A small servo motor drives a screw through a clamp coupling. This part surrounds the coupling and holds the motor in line with the screw. Datum: screw axis, x = 0 on the outer face of the bearing plate, motor toward −x.

- Bearing plate: recess 36 mm in diameter, 1.5 deep. Four M2.5 screws on a 30.5 circle at 45° stand 4.5 out of its floor.
- A bearing retainer, 24.5 in diameter, sits inside, up to x −4.4.
- Coupling: 19 in diameter, x −8.5 to −35.5. Its clamp screws lie at x −12, y ±6, turned from −z, and at x −32, z ±6, turned from +y. Both pairs must be reachable when assembled.
- Motor adapter at x −37: spigot 25 in diameter, 2 long; four M2.5 screws at y ±15.5, z ±12, entering 4.5.
- Motor 0.16 kg, peak torque 0.28 N m.
- Yearly need: 300.

Two round fits must end up on one axis, so this is a lathe part. The 36 mm pilot and the 25 mm through bore are turned in one chucking from 6061-T6 bar. The bore passes the retainer with 0.25 mm all round and takes the adapter's spigot at the other end.

Between 25 and 36 the wall is 5.5 mm, which leaves 1.5 mm on each side of the M2.5 threads. The adapter's screws lie outside a 36 mm circle, so the last 12.5 mm becomes a 39 mm square flange, milled afterwards.

Two 5 mm holes through the barrel and two through the flange, turned a quarter, reach the clamp screws. The motor can therefore be released with the housing in place. Threads are 5.5 deep for 4.5 of screw. The torque is trivial for this section; the sizes come from what has to pass. It is anodised.

The model, in FreeCAD:

```python
"""Coupling housing. Origin: on the axis, where the barrel enters the bearing plate."""

import math
import FreeCAD as App
import Part
from FreeCAD import Vector

PX = Vector(1, 0, 0)
NX = Vector(-1, 0, 0)
BOTH = (1, -1)
PITCH = {2.5: 0.45, 3: 0.5, 4: 0.7}
CORE = {2.5: 2.05, 3: 2.5, 4: 3.3}
RUN_OUT = 2  # pitches of drilled hole under a blind thread
LEAD_IN = 0.3


def circle_of(diameter, angles):
    return [(diameter / 2 * math.cos(math.radians(a)), diameter / 2 * math.sin(math.radians(a))) for a in angles]


def corners(a, b, centre=0):
    return [(centre + i * a / 2, j * b / 2) for i, j in ((1, 1), (-1, 1), (-1, -1), (1, -1))]


NEAR_T = 15
LOCK_THREAD_L = 7.5
BEARING_W = 5
SHOULDER_T = 2
PAIR_END = NEAR_T - SHOULDER_T
PAIR_X = PAIR_END - 2 * BEARING_W
RECESS_DEPTH = 1.5  # pilot of the coupling housing
SPACER_L = 5
LOCKNUT_X = PAIR_X - SPACER_L
STUB_X = LOCKNUT_X + 1 - LOCK_THREAD_L
HOUSING_D, BARREL_L, FLANGE_T, FLANGE_W, FLANGE_R = 36, 24.5, 12.5, 39, 1.5
HOUSING_L = BARREL_L + FLANGE_T
HOUSING_BORE, PILOT_PLAY = 25, 0.02
HOUSING_SCREWS = circle_of(30.5, (45, 135, 225, 315))
HOUSING_THREAD = 5.5
ACCESS_D, ACCESS_X, CLAMP_OFFSET = 5, -12, 6
COUPLING_L = 27
COUPLING_X = STUB_X  # the coupling stops on the screw's shoulder
CLAMP_INSET = COUPLING_X - ACCESS_X
MOTOR_ACCESS_X = COUPLING_X - COUPLING_L + CLAMP_INSET  # two holes in the flange's +y side reach the motor's clamp
ADAPTER_SCREWS = corners(31, 24)


def drill_depth(d, thread, run_out=RUN_OUT):
    return thread + run_out * PITCH[d]


def on_x(x, spots):
    return [Vector(x, y, z) for y, z in spots]


def tapped_holes(points, way, d, thread, run_out=RUN_OUT):
    holes = []
    for point in points:
        holes.append(Part.makeCylinder(d / 2, thread, point, -way))
        holes.append(Part.makeCylinder(CORE[d] / 2, drill_depth(d, thread, run_out), point, -way))
    return holes


def seats(points, way, d, depth):
    """Reamed or bored holes with a lead-in."""
    holes = []
    for point in points:
        holes.append(Part.makeCylinder(d / 2, depth, point, -way))
        holes.append(Part.makeCone(d / 2 + LEAD_IN, d / 2, LEAD_IN, point, -way))
    return holes


flange = Part.makeBox(FLANGE_T, FLANGE_W, FLANGE_W, Vector(-HOUSING_L, -FLANGE_W / 2, -FLANGE_W / 2))
flange = flange.makeFillet(FLANGE_R, [e for e in flange.Edges if e.BoundBox.XLength > FLANGE_T / 2])

barrel = Part.makeCylinder((HOUSING_D - PILOT_PLAY) / 2, BARREL_L + RECESS_DEPTH, Vector(-BARREL_L, 0, 0), PX)
barrel = barrel.makeChamfer(LEAD_IN, [e for e in barrel.Edges if e.BoundBox.XMin > RECESS_DEPTH - 0.01])

housing = flange.fuse(barrel).removeSplitter()

cuts = seats([Vector(-HOUSING_L, 0, 0)], NX, HOUSING_BORE, HOUSING_L + RECESS_DEPTH)
cuts += tapped_holes(on_x(RECESS_DEPTH, HOUSING_SCREWS), PX, 2.5, HOUSING_THREAD)
cuts += tapped_holes(on_x(-HOUSING_L, ADAPTER_SCREWS), NX, 2.5, HOUSING_THREAD)
for side in BOTH:
    cuts.append(Part.makeCylinder(ACCESS_D / 2, HOUSING_D, Vector(ACCESS_X, side * CLAMP_OFFSET, 0), Vector(0, 0, -1)))
    cuts.append(Part.makeCylinder(ACCESS_D / 2, FLANGE_W, Vector(MOTOR_ACCESS_X, 0, side * CLAMP_OFFSET), Vector(0, 1, 0)))
for tool in cuts:
    housing = housing.cut(tool)

result = housing.removeSplitter()
Part.show(result)
```
